Carries the idle end of an insulated switch shaft that swings 60° in a fraction of a second. Datum: the point on the mounting surface directly below the shaft's end bearing, on the bearing face toward the shaft.

- Shaft axis: level, 340 mm above the surface.
- Bearing: a flanged bush, pressed into a 32 mm bore 6.35 mm long.
- Mounting: two M8 bolts, 34 mm from the datum toward the shaft, 25 mm to each side of the axis.
- Live bar: it crosses parallel to the shaft at 226 to 233 mm above the surface. Its near edge is 225 mm to one side of the axis. Earthed metal keeps 191 mm from it.
- Load: 200 N in any direction across the shaft.
- Sheltered inside an outdoor cabinet, with condensation.
- 3,000 a year.

The load is light; the live bar sets the shape. At its height, earthed metal may reach only 225 − 191 = 34 mm from the shaft's plane, yet the bolts want a wide foot. So the upright starts 84 mm wide, tapers between 30 and 130 mm up, and goes on 50 mm wide to the top. That leaves 200 mm to the bar. Kept at 84 mm all the way, it would leave only 183.

It is one L of 6.35 mm mild steel plate, laser cut and bent once with an 8 mm inside radius. The plate's thickness is the length the bush needs, so no boss has to be welded on. At the foot of the neck, 200 N × 210 mm on a 50 × 6.35 section gives 16 MPa.

The 32 mm bore is machined after bending, because its height and squareness depend on the bend. It leaves 9 mm of metal at each side. Zinc plating covers all but the masked bore.

The model, in FreeCAD:

```python
"""Bearing stand."""

import math
import FreeCAD as App
import Part
from FreeCAD import Vector

T_PLATE = 6.35
CLEAR = {6: 6.6, 8: 9, 10: 11, 12: 13.5}  # clearance holes
BASE_H = 70
ROTOR_H = 410
INNER_PLATE_X = 22
BUSH_D = 32
STAND_BOLT_X, STAND_BOLT_Y = 56, (-25, 25)
BEARING_FOOT, BEARING_W, BEARING_NECK, BEARING_RIM, BEARING_TAPER = 52, 84, 50, 34, (30, 130)
BEND_R = 8  # inside radius

high, half, neck = ROTOR_H - BASE_H, BEARING_W / 2, BEARING_NECK / 2
top = high + BEARING_RIM

# Folded plate: section in XZ, extruded along y
bend_z = T_PLATE + BEND_R
diagonal = Vector(-math.sqrt(0.5), 0, -math.sqrt(0.5))
centre = Vector(BEND_R, -half, bend_z)

outer_top = Vector(-T_PLATE, -half, top)
outer_wall = Vector(-T_PLATE, -half, bend_z)
outer_foot = Vector(BEND_R, -half, 0)
foot_bottom = Vector(BEARING_FOOT, -half, 0)
foot_top = Vector(BEARING_FOOT, -half, T_PLATE)
inner_foot = Vector(BEND_R, -half, T_PLATE)
inner_wall = Vector(0, -half, bend_z)
inner_top = Vector(0, -half, top)

section = Part.Wire([
    Part.LineSegment(outer_top, outer_wall).toShape(),
    Part.Arc(outer_wall, centre + diagonal * (BEND_R + T_PLATE), outer_foot).toShape(),
    Part.LineSegment(outer_foot, foot_bottom).toShape(),
    Part.LineSegment(foot_bottom, foot_top).toShape(),
    Part.LineSegment(foot_top, inner_foot).toShape(),
    Part.Arc(inner_foot, centre + diagonal * BEND_R, inner_wall).toShape(),
    Part.LineSegment(inner_wall, inner_top).toShape(),
    Part.LineSegment(inner_top, outer_top).toShape(),
])
stand = Part.Face(section).extrude(Vector(0, BEARING_W, 0))

# Reliefs beside the neck
for s in (-1, 1):
    relief = Part.makePolygon([
        Vector(-T_PLATE, s * half, BEARING_TAPER[0]),
        Vector(-T_PLATE, s * neck, BEARING_TAPER[1]),
        Vector(-T_PLATE, s * neck, top),
        Vector(-T_PLATE, s * half, top),
        Vector(-T_PLATE, s * half, BEARING_TAPER[0]),
    ])
    stand = stand.cut(Part.Face(relief).extrude(Vector(T_PLATE, 0, 0)))  # keeps 191 from the bus

neck_edges = [
    e for e in stand.Edges
    if abs(abs(e.CenterOfMass.y) - neck) < 1e-4 and abs(e.CenterOfMass.z - BEARING_TAPER[1]) < 1e-4
]
stand = stand.makeFillet(30, neck_edges)

# Bush and bolt holes
stand = stand.cut(Part.makeCylinder(BUSH_D / 2, T_PLATE + 2, Vector(-T_PLATE - 1, 0, high), Vector(1, 0, 0)))
for y in STAND_BOLT_Y:
    stand = stand.cut(Part.makeCylinder(CLEAR[8] / 2, T_PLATE + 2, Vector(STAND_BOLT_X - INNER_PLATE_X, y, -1)))

result = stand
Part.show(result)
```
